- Job: closes the fingertip end of an air bellows and passes its thrust to a foot on the glove's cloth.
- Datum: bellows axis; y = 0 where the last fold ends and the neck begins, y toward the fingertip, z away from the cloth.
- Bellows neck, soft PVC: 9 mm outside, wall 0.4 mm, 4.8 mm long, with a flat 3.9 mm from the axis on the +x side that sets the direction of curl.
- Foot: a channel 17.3 mm wide with its floor at z = -10.8, from y = 0 to 14. Its springy side walls have windows from y = 1.7 to 12.3, with their upper edge at z = -6.9.
- Air: 80 kPa at most, which gives 11.6 N forward; 55 kPa of vacuum gives 8 N back.
- The joint to the neck must be airtight. The cap is pushed into the foot from above.
- 150,000 a year.

The thrust acts 10.8 mm above the foot's floor, so it tips the cap forward with 11.6 x 10.8 = 125 N mm. A base as short as the 6 mm band would rock. The two legs therefore run on to y = 14, the full length of the foot. Each has a lug 10.4 mm long, 0.8 mm proud, that fills its window.

The neck goes over a spigot of 8.1 mm, with 0.1 mm of play across, into a groove full of adhesive. So it is bonded on both faces and can't fold inward under vacuum. Spigot and groove carry the same flat, so the curl can't be glued on askew.

ABS takes adhesive well and is injection moulded. The band is 17 mm across, too thick to leave solid. The spigot is hollow with a wall of 1.2 mm, the end wall is 1.8 mm, and a ring groove cores out the band. All these hollows open to the rear, so one core forms them along the axis.

The part in FreeCAD (millimetres):

```python
"""Tip cap, the foremost of the mounts that hold the bellows on the glove.

The origin is on the bellows axis, in the middle of the 6 mm band: the brief's y is this program's y + 3.
"""

import math

import FreeCAD as App
import Part
from FreeCAD import Vector

BAND = 6                      # length of a mount's smooth band
BAND_D = 17
STAND = 12                    # bellows axis above the cloth
BELLOWS_WALL = 0.4            # blow-moulded
FRONT_NECK = 9
NECK_L = 4.8
NECK_FLAT = 0.6               # clocks the curl to the tip cap
GLUE, NECK_GROOVE = 0.1, 1    # each neck goes over a spigot, with that play across, to the floor of a groove full of adhesive
SPIGOT_WALL, LEAD_IN = 1.2, 0.3
FOOT_T = 1.2
END_FOOT_L = 14               # keeps the tip cap from rocking
SOLE = FOOT_T - STAND         # where the two legs of a mount stand on its foot
LEG_T = 2
LEG_R = 0.4
CATCH_Z, LUG_OUT, LUG_H, LUG_RAMP = -7, 0.8, 2.6, 1.6    # a lug on each leg catches 0.55 deep in a window of the foot
WINDOW_POST, WINDOW_PLAY = 1.7, 0.1
CAP_L, CAP_WALL = 4.5, 1.8
CAP_CORING = (12.6, 14.6)     # a groove that cores out the tip cap's thick band
TOE = (END_FOOT_L - BAND) / 2    # the tip cap's foot reaches forward, over the nail
DRAFT = 1


def both_sides(shape):
    """The shape and its mirror image across the bellows."""
    return shape.fuse(shape.mirror(Vector(0, 0, 0), Vector(1, 0, 0)))


def keyed(d, y, inset=0):
    """Section of a neck, spigot or groove with its flat, drawn in by the inset."""
    radius = d / 2 - inset
    flat = radius - NECK_FLAT
    half = math.sqrt(radius**2 - flat**2)
    start, end = Vector(flat, y, half), Vector(flat, y, -half)
    return Part.Wire([Part.Arc(start, Vector(-radius, y, 0), end).toShape(), Part.makeLine(end, start)])


def keyed_plug(d, side, depth, draft=DRAFT):
    """A keyed core that goes in from the mouth on that side, and narrows with the draft."""
    mouth = side * BAND / 2
    inset = depth * math.tan(math.radians(draft))
    return Part.makeLoft([keyed(d, mouth), keyed(d, mouth - side * depth, inset)], True, True)


def rounded_rectangle(x, y, z, width, height, radius):
    """A wire across the bellows, centred on that point."""
    arcs = []
    for sx, sz, start in ((1, 1, 0), (-1, 1, 90), (-1, -1, 180), (1, -1, 270)):
        centre = Vector(x + sx * (width / 2 - radius), y, z + sz * (height / 2 - radius))
        angles = [math.radians(start + turn) for turn in (0, 45, 90)]
        arcs.append([centre + Vector(radius * math.cos(a), 0, radius * math.sin(a)) for a in angles])
    edges = []
    for arc, following in zip(arcs, arcs[1:] + arcs[:1]):
        edges += [Part.Arc(*arc).toShape(), Part.makeLine(arc[2], following[0])]
    return Part.Wire(edges)


def mount_section(y):
    """Band and legs of a mount, across the bellows."""
    r, inner, root_r = BAND_D / 2, BAND_D / 2 - LEG_T, 1
    diagonal = LEG_R * (1 - math.sqrt(0.5))

    # fillet between the band and the inside of a leg
    centre = Vector(inner - root_r, y, -math.sqrt((r + root_r)**2 - (inner - root_r)**2))
    to_axis = (Vector(0, y, 0) - centre).normalize()
    on_band = centre + to_axis * root_r
    on_leg = centre + Vector(root_r, 0, 0)
    middle = centre + (to_axis + Vector(1, 0, 0)).normalize() * root_r

    outer_top = Vector(r, y, 0)
    outer_low = Vector(r, y, SOLE + LEG_R)
    sole_out = Vector(r - LEG_R, y, SOLE)
    sole_in = Vector(inner + LEG_R, y, SOLE)
    inner_low = Vector(inner, y, SOLE + LEG_R)
    leg = [
        Part.makeLine(outer_top, outer_low),
        Part.Arc(outer_low, Vector(r - diagonal, y, SOLE + diagonal), sole_out).toShape(),
        Part.makeLine(sole_out, sole_in),
        Part.Arc(sole_in, Vector(inner + diagonal, y, SOLE + diagonal), inner_low).toShape(),
        Part.makeLine(inner_low, on_leg),
        Part.Arc(on_leg, middle, on_band).toShape(),
    ]
    other_leg = [e.mirror(Vector(0, 0, 0), Vector(1, 0, 0)) for e in leg]
    band_top = Part.Arc(outer_top, Vector(0, y, r), Vector(-r, y, 0)).toShape()
    band_low = Part.Arc(Vector(-on_band.x, y, on_band.z), Vector(0, y, -r), on_band).toShape()
    return Part.Face(Part.Wire([band_top] + other_leg + [band_low] + leg[::-1]))


def lug_section(y, inset=0):
    """Section of a lug with its ramp below, drawn in by the inset."""
    r = BAND_D / 2
    ramp = math.atan2(LUG_OUT, LUG_RAMP)
    low = CATCH_Z - LUG_H
    points = [
        Vector(r - LEG_T / 2 + inset, y, CATCH_Z - inset),
        Vector(r + LUG_OUT - inset, y, CATCH_Z - inset),
        Vector(r + LUG_OUT - inset, y, low + LUG_RAMP + inset * math.tan(ramp / 2)),
        Vector(r - inset * math.tan((math.pi / 2 - ramp) / 2), y, low + inset),
        Vector(r - LEG_T / 2 + inset, y, low + inset),
    ]
    return Part.makePolygon(points + points[:1])


def lugs(foot_l, middle=0):
    """The two lugs that fill the windows of a foot of that length, each with a ramp below."""
    half = foot_l / 2 - WINDOW_POST - WINDOW_PLAY
    parts = []
    for way, length in ((1, half + middle), (-1, half - middle)):
        inset = length * math.tan(math.radians(DRAFT / 2))
        parts.append(Part.makeLoft([lug_section(0), lug_section(way * length, inset)], True, True))
    return both_sides(parts[0].fuse(parts[1]))


def rails(side, reach, top):
    """The legs go on along the end foot to that side, and slope from that height down to the lugs' top."""
    root = side * BAND / 2
    x, z = (BAND_D - LEG_T) / 2, (SOLE + top) / 2
    inset = (reach - BAND / 2) * math.tan(math.radians(DRAFT / 2))
    rail = Part.makeLoft([
        rounded_rectangle(x, root, z, LEG_T, top - SOLE, LEG_R),
        rounded_rectangle(x, side * reach, z, LEG_T - 2 * inset, top - SOLE - 2 * inset, LEG_R - inset),
    ], True, True)
    slope = Part.Face(Part.makePolygon([
        Vector(0, root, top),
        Vector(0, side * reach, CATCH_Z),
        Vector(0, side * reach, top),
        Vector(0, root, top),
    ])).extrude(Vector(BAND_D, 0, 0))
    return both_sides(rail.cut(slope))


def neck_groove(neck_d, side):
    """The groove that takes a neck from that side, round a spigot with a lead-in."""
    mouth, spigot = side * BAND / 2, neck_d - 2 * BELLOWS_WALL - GLUE
    groove = keyed_plug(spigot + 2 * NECK_GROOVE + 0.2, side, NECK_L)
    sections = [keyed(d, mouth - side * depth) for d, depth in ((spigot - 2 * LEAD_IN, 0), (spigot - 0.05, 2 * LEAD_IN), (spigot + 0.05, NECK_L))]
    return groove.cut(Part.makeLoft(sections, True, True))


def spigot_hollow(neck_d, side, depth):
    return keyed_plug(neck_d - 2 * (BELLOWS_WALL + SPIGOT_WALL) - GLUE, side, depth)


r = BAND_D / 2
band = mount_section(-BAND / 2).extrude(Vector(0, BAND, 0))

nose = Part.makeCone(r - 0.1, r - 0.4, CAP_L - BAND / 2, Vector(0, BAND / 2, 0), Vector(0, 1, 0))
nose = nose.makeFillet(1.3, [e for e in nose.Edges if abs(e.CenterOfMass.y - CAP_L) < 1e-4])

cap = band.fuse([rails(1, TOE + END_FOOT_L / 2, CATCH_Z / 4), lugs(END_FOOT_L, TOE), nose]).removeSplitter()

coring = keyed_plug(CAP_CORING[1], -1, NECK_L, DRAFT / 2).cut(keyed_plug(CAP_CORING[0], -1, NECK_L, -DRAFT / 2))
cap = cap.cut([neck_groove(FRONT_NECK, -1), spigot_hollow(FRONT_NECK, -1, BAND / 2 + CAP_L - CAP_WALL), coring])

result = cap.removeSplitter()
Part.show(result)
```
